Three keys on an outdoor mower's console have to pass a finger's push down to a circuit board and keep hose water out. 20,000 sets a year.

Take the console's ledge as z = 0, with the middle key at the origin. The ledge is the floor of a pocket 77.4 x 23.4 mm. Inside it the deck is cut through, 72.4 x 20.4. A rigid window is bonded over the pocket. Its underside is at z 1.25 and its top at 2.7, and it has three openings of 21.8 x 17.8 mm, 24 apart along the pocket. The board's top is at z −16.3, and the switches under the three openings take the push 5.3 mm above it.

Fingers, sometimes gloved, must find the keys by touch.

One silicone moulding does both jobs: the keys and the seal are a single sheet, so there is no joint between them to leak.

The sheet is 77 x 23 mm and rests on the ledge. A bead 0.8 wide runs round its edge and stands 0.3 above the window's underside, so the bonded window squeezes it all round.

Each key is 21 x 17 mm, which leaves 0.4 in its opening, and it stands 1.3 above the window so that a gloved finger finds it. Round the keys the sheet thins to a 0.5 mm web, 1.7 wide at the outer sides and 3 between keys. The web bends and lets one key sink without dragging its neighbour far.

A stem under each key reaches down 11 mm to the switch. It is 4 mm across at its tip and widens upward, which stiffens it and lets it leave the mould.

The model, in CadQuery:

```python
"""Keypad, drawn in the mower's frame: the console's ledge is at z = 250.3, and the middle key at x = 0, y = -155."""

import cadquery as cq

BOARD_T = 1.6
POD_TOP = 253
POD_DECK = 251
WINDOW_T = 1.5
KEY_PITCH = 24
KEY_Y = -155
KEY_W = 21
KEY_L = 17
KEY_SHEET = 1.2
KEY_WEB, KEY_WEB_T = 1.7, 0.5  # the web on which each key sinks
CONSOLE_BOARD_Z = 232.4


def oblong(w, h, r, inset=0.0):
    return cq.Sketch().rect(w - 2 * inset, h - 2 * inset).vertices().fillet(r - inset)


def prism(sketch, start, end):
    return cq.Workplane("XY", origin=(0, KEY_Y, start)).placeSketch(sketch).extrude(end - start)


def tiers(w, h, r, *levels):
    """A solid through an outline at levels (height, inset): drafted walls, chamfers and steps."""
    sections = [oblong(w, h, r, inset).moved(cq.Location((0, 0, z))) for z, inset in levels]
    return cq.Workplane("XY", origin=(0, KEY_Y, 0)).placeSketch(*sections).loft(ruled=True)


def pin(root, tip, d, slope):
    """A boss: d across at its tip, wider at its root."""
    high = root - tip
    return cq.Workplane(
        obj=cq.Solid.makeCone(d / 2, d / 2 + high * slope, high, cq.Vector(0, KEY_Y, tip), cq.Vector(0, 0, 1))
    )


glass = POD_TOP - WINDOW_T
sheet_w, sheet_l = 3 * KEY_PITCH + 5, KEY_L + 6
key_opening = oblong(2 * KEY_PITCH + KEY_W + 2 * KEY_WEB, KEY_L + 2 * KEY_WEB, 2)

# leaves a sealing bead, and the webs
keypad = (
    prism(oblong(sheet_w, sheet_l, 2), glass - KEY_SHEET, glass + 0.35)
    .cut(prism(oblong(sheet_w, sheet_l, 2, 0.8), glass + 0.05, POD_TOP))
    .cut(prism(key_opening, POD_DECK - 2, glass + 0.05 - KEY_WEB_T))
)

key = tiers(KEY_W, KEY_L, 3, (glass - KEY_SHEET, 0), (POD_TOP + 0.7, 0.1), (POD_TOP + 1.3, 0.7))
key = key.union(pin(glass - 0.5, CONSOLE_BOARD_Z + BOARD_T + 5.3, 4, 0.06))  # reach the board's switches
for k in (-1, 0, 1):
    keypad = keypad.union(key.translate((k * KEY_PITCH, 0, 0)))

result = keypad
```
